Lower shell of the watertight unit in a pool robot. Origin on its axis, z from the pool floor; mm.

- Tray: hole Ø110 from z 10 to 13, then a collar widening from Ø114.6 to 116 at z 63.
- Filter frame, on the tray under the shell's flange: top at z 66, with a lip of Ø126 up to z 67.8 round the foam seal.
- Foam seal Ø111 to 120.6 presses up against the shell at z 68.5.
- Lid: meets it at z 72.5, Ø154, round an opening of Ø121.6; twelve 2.9 screws on radius 70.5; O-ring 124 × 3. Four screws pass upward at (±62, ±40).
- Battery: 19 × 56 × 70, standing at x 35.
- Push switch at y −8: M19 barrel, flats 17.8; shim Ø26, upper face at z 15.3; rubber boot Ø29 with a 1.5 lip above the shim, to be squeezed 20%.
- Charging port on radius 41: opening 9 × 15, two Ø2.5 pins at 7 pitch; tethered plug with a strap 1.5 thick, flush with the base.
- Pressure: 0.5 bar inside in test, 0.25 outside in use.
- 30,000 yearly.

The shell is a plain round can with everything else grown onto it, injection moulded in ABS. It is 108.4 mm across at the base, which leaves 0.8 mm a side in the tray's hole, and its wall is 3.1 mm.

At 0.5 bar the 3 mm base, taken as a clamped disc of 51 mm radius, sees 0.75 × 0.05 × 51² / 3² = 11 MPa. Where the plug's strap needs a recess I raise the inside, so 3 mm remains.

The flange is 4 mm thick. Its O-ring groove is 2.25 mm deep, and a rib on each side of every screw holds the flange shut.

The switch must not crush its boot. A collar lands on the shim at z 15.3, while the lip's seat is at 16.5: the 1.5 mm lip is held at 1.2 mm, whatever the nut's torque.

The charging pins are moulded in, with a well above them for potting. Ribs up to z 45 cradle the battery. Beside the port are a blind hole for the plug's tether and a scoop for a fingertip.

CAD program (CadQuery, mm):

```python
"""Housing."""

import math

import cadquery as cq

CLEAR_S = 3.3
WALL = 3
FLOOR_Z = 10
RIM_Z = 63
FLOOR_TOP = FLOOR_Z + WALL
FRAME_T = 3
FILTER_TOP = RIM_Z + FRAME_T
FOAM_FITTED = 3.6
FOAM_SEAT = 1.1
POST_X = 62
POST_Y = 40
POSTS = [(sx * POST_X, sy * POST_Y) for sx in (1, -1) for sy in (1, -1)]
CAN_D = 108.4
CAN_WALL = 3.1
CAN_FLANGE_D = 154
CAN_TOP = 72.5
CAN_GROOVE = (61.8, 65.8, 2.25)
CAN_UNDER, CAN_RIB_Z, SCREW_SEAT = FILTER_TOP - FOAM_SEAT + FOAM_FITTED, FILTER_TOP + 0.7, CAN_TOP - 3
LID_SCREWS = 12
LID_SCREW_R = 70.5
SWITCH_Y = -8
SWITCH_D = 19
SWITCH_Z = 14.3
BOOT_D = 29
BOOT_LIP = 1.5
SWITCH_FLATS, SWITCH_SHIM, SWITCH_STOP_D = 17.8, (26, 1), 21.4  # DIN 988 shim under its head, which lands on a collar of the housing
SWITCH_STOP = SWITCH_Z + SWITCH_SHIM[1]
SWITCH_SEAT = SWITCH_STOP + 0.8 * BOOT_LIP
PORT_R, PORT_ANGLE, PORT_SIZE, PORT_TOP, PORT_T, CONTACT_PITCH = 41, 210, (9, 15), 19, 4.2, 7
CONTACT_D, CONTACT_Z, CONTACT_COLLAR = 2.5, (13.5, 32), (4.5, 20.4, 21.8)
PORT_KEY, POTTING_Z = 3, (PORT_TOP + PORT_T, PORT_TOP + PORT_T + 4.5)
STRAP_R = 39
STRAP_T = 1.5
STRAP_ROOM = 16
TETHER = (-38, 3.5)
SCOOP = (38, 5)
STRAP_Z = FLOOR_Z + STRAP_T
ANCHOR_D = 4.4
ANCHOR_TOP = 18
PACK_X = 35
PACK_SIZE = (19, 56, 70)


def pos(x, y):
    return cq.Location((x, y, 0))


def turn(degrees):
    return cq.Location((0, 0, 0), (0, 0, 1), degrees)


PORT = turn(PORT_ANGLE) * pos(PORT_R, 0)
LID_LUGS = [turn(360 * (k + 0.5) / LID_SCREWS) * pos(LID_SCREW_R, 0) for k in range(LID_SCREWS)]


def taper(d0, d1, z0, z1):
    """A boss or core pin with draft: d0 across at z0, d1 at z1."""
    return cq.Solid.makeCone(d0 / 2, d1 / 2, z1 - z0, cq.Vector(0, 0, z0), cq.Vector(0, 0, 1))


def frustum(*levels):
    """A rib, pad or pocket with draft, through levels (x0, x1, y0, y1, z)."""
    wires = [
        cq.Wire.makePolygon([cq.Vector(x0, y0, z), cq.Vector(x1, y0, z), cq.Vector(x1, y1, z), cq.Vector(x0, y1, z)], close=True)
        for x0, x1, y0, y1, z in levels
    ]
    return cq.Solid.makeLoft(wires, True)


def arc_slot(r, start, stop, width, z0, z1):
    """A round-ended slot or band on the radius r, from one angle to another."""

    def at(radius, degrees, ahead=0):
        a = math.radians(degrees)
        return radius * math.cos(a) - ahead * math.sin(a), radius * math.sin(a) + ahead * math.cos(a)

    half, mid = width / 2, (start + stop) / 2
    return (
        cq.Workplane("XY", origin=(0, 0, z0))
        .moveTo(*at(r - half, start))
        .threePointArc(at(r - half, mid), at(r - half, stop))
        .threePointArc(at(r, stop, half), at(r + half, stop))
        .threePointArc(at(r + half, mid), at(r + half, start))
        .threePointArc(at(r, start, -half), at(r - half, start))
        .close()
        .extrude(z1 - z0)
    )


def port_level(grow, z):
    return -PORT_SIZE[0] / 2 - grow, PORT_SIZE[0] / 2 + grow, -PORT_SIZE[1] / 2 - grow, PORT_SIZE[1] / 2 + grow, z


def port_key(grow, z0, z1):
    """The rib on the port's outer wall, which lets the charger's plug in one way only."""
    return taper(PORT_KEY + 2 * grow - 0.3, PORT_KEY + 2 * grow, z0, z1).moved(pos(PORT_SIZE[0] / 2 - 0.4, 0))


def on_strap(degrees):
    """A place on the arc of the plug's strap, as the port sees it."""
    return pos(-PORT_R, 0) * turn(degrees) * pos(STRAP_R, 0)


def strap(start, stop, width):
    return arc_slot(STRAP_R, start, stop, width, FLOOR_Z, STRAP_Z).val().moved(pos(-PORT_R, 0))


CONTACTS = [PORT * pos(0, s * CONTACT_PITCH / 2) for s in (1, -1)]


def make_charging_pin():
    d, z0, z1 = CONTACT_COLLAR
    collar = cq.Workplane("XY", origin=(0, 0, z0)).circle(d / 2).extrude(z1 - z0)
    return (
        cq.Workplane("XY", origin=(0, 0, CONTACT_Z[0]))
        .circle(CONTACT_D / 2)
        .extrude(CONTACT_Z[1] - CONTACT_Z[0])
        .edges("%CIRCLE")
        .chamfer(0.3)
        .union(collar)
    )


def switch_barrel(grow, z0, z1):
    """The switch's barrel with its two flats, grown by so much."""
    base = cq.Workplane("XY", origin=(0, SWITCH_Y, z0))
    flats = base.rect(SWITCH_FLATS + 2 * grow, 2 * SWITCH_D).extrude(z1 - z0)
    return base.circle(SWITCH_D / 2 + grow).extrude(z1 - z0).intersect(flats)


def make_housing():
    r, flange, under, (g0, g1, deep) = CAN_D / 2, CAN_FLANGE_D / 2, CAN_UNDER, CAN_GROOVE
    (w, l, _), pin = PACK_SIZE, make_charging_pin()

    # keeps the base's wall over the strap's recess
    pad = (
        cq.Workplane("XZ")
        .moveTo(STRAP_R - STRAP_ROOM / 2 - 2.4, FLOOR_TOP - 1)
        .rect(STRAP_ROOM + 7.4, STRAP_T + 1, centered=False)
        .revolve(SCOOP[0] - TETHER[0] + 36, (0, 0, 0), (0, 1, 0))
        .rotate((0, 0, 0), (0, 0, 1), PORT_ANGLE + TETHER[0] - 16)
    )

    can = (
        cq.Workplane("XZ")
        .polyline([
            (0, FLOOR_Z), (r - 1.5, FLOOR_Z), (r, FLOOR_Z + 1.5), (r + 1, under), (flange, under), (flange, CAN_TOP),
            (g1, CAN_TOP), (g1, CAN_TOP - deep), (g0, CAN_TOP - deep), (g0, CAN_TOP),
            (g0 - 1.6, CAN_TOP), (g0 - 1.7, CAN_TOP + 1.7), (g0 - 2.3, CAN_TOP + 2.3), (g0 - 3.6, CAN_TOP + 2.3),
            (g0 - 3.8, CAN_TOP - 0.5), (r + 1.8 - CAN_WALL, CAN_TOP - 0.5), (r + 1 - CAN_WALL, CAN_TOP - 1.5),
            (r - CAN_WALL, FLOOR_TOP + 1), (r - CAN_WALL - 1, FLOOR_TOP), (0, FLOOR_TOP),
        ])
        .close()
        .revolve(360, (0, 0, 0), (0, 1, 0))
    )

    # a rib on each side of a screw keeps the flange shut over the O-ring
    for y in (-4.4, 4.4):
        rib = frustum(*[(g0 + 1.8 - LID_SCREW_R, flange - LID_SCREW_R - 0.3, y - half, y + half, z) for half, z in ((1, CAN_RIB_Z), (1.1, under))])
        can = can.union(cq.Workplane("XY").pushPoints(LID_LUGS).eachpoint(lambda lug: rib.moved(lug)))
    lugs = cq.Workplane("XY", origin=(0, 0, under)).pushPoints(LID_LUGS)
    can = can.cut(lugs.circle(6.4 / 2).extrude(SCREW_SEAT - under))
    can = can.cut(lugs.circle(CLEAR_S / 2).extrude(CAN_TOP - under))

    # way for the screws in the lid's posts
    can = can.cut(cq.Workplane("XY", origin=(0, 0, CAN_RIB_Z)).pushPoints(POSTS).circle(9 / 2).extrude(CAN_TOP - CAN_RIB_Z))

    for side in (1, -1):  # battery cradle
        end = pos(PACK_X, side * (l / 2 + 1.3))
        inner = pos(PACK_X - w / 2 - 1.3, side * 16)
        outer = pos(0, side * 12)
        can = (
            can.union(frustum((-5, 8, -1, 1, FLOOR_TOP - 1), (-4.4, 8.6, -0.7, 0.7, 45)).moved(end))
            .union(frustum((-1, 1, -4, 4, FLOOR_TOP - 1), (-0.7, 0.7, -3.6, 3.6, 45)).moved(inner))
            .union(frustum((-7, 0, -1, 1, FLOOR_TOP - 1), (-2, 0, -0.7, 0.7, 45)).moved(inner))
            .union(frustum((PACK_X + w / 2 + 0.3, 51, -1, 1, FLOOR_TOP - 1), (PACK_X + w / 2 + 0.7, 51.5, -0.7, 0.7, 45)).moved(outer))
        )

    switch = pos(0, SWITCH_Y)
    can = (
        can.union(taper(BOOT_D + 5.4, BOOT_D + 5, FLOOR_TOP - 1, SWITCH_SEAT + 3).moved(switch))
        .cut(taper(BOOT_D + 0.4, BOOT_D + 0.1, FLOOR_Z, SWITCH_SEAT).moved(switch))
        # takes the nut's load, and so sets the squeeze of the boot's lip
        .union(taper(SWITCH_STOP_D, SWITCH_STOP_D + 0.1, SWITCH_STOP, SWITCH_SEAT).moved(switch))
        .cut(switch_barrel(0.1, SWITCH_STOP, SWITCH_SEAT + 3))
        .union(pad)
    )

    scoop, tether = PORT * on_strap(SCOOP[0]), PORT * on_strap(TETHER[0])
    can = (
        can.union(frustum(port_level(2.5, FLOOR_TOP - 1), port_level(2.1, POTTING_Z[1] + 0.8)).moved(PORT))
        .cut(frustum(port_level(0, POTTING_Z[0]), port_level(0.1, POTTING_Z[1]), port_level(0.12, POTTING_Z[1] + 0.8)).moved(PORT))
        # room for a fingertip behind the pull tab
        .union(taper(STRAP_ROOM + 4.6, STRAP_ROOM + 3, FLOOR_TOP, FLOOR_Z + SCOOP[1] + 2.4).moved(scoop))
        .cut(taper(STRAP_ROOM - 0.4, STRAP_ROOM - 2, FLOOR_Z, FLOOR_Z + SCOOP[1]).moved(scoop))
        # blind seat of the tether's stud
        .union(taper(ANCHOR_D + 4.6, ANCHOR_D + 4.2, FLOOR_TOP, ANCHOR_TOP + 2.2).moved(tether))
        .cut(taper(ANCHOR_D + 0.1, ANCHOR_D - 0.05, FLOOR_Z, ANCHOR_TOP).moved(tether))
        .cut(strap(TETHER[0] + 4, SCOOP[0], STRAP_ROOM).moved(PORT))
        .cut(frustum(port_level(0.15, STRAP_Z), port_level(0, PORT_TOP)).moved(PORT))
        .union(port_key(0, STRAP_Z, PORT_TOP).moved(PORT))
    )
    for contact in CONTACTS:
        can = can.cut(pin.val().moved(contact))
    return can


result = make_housing()
```
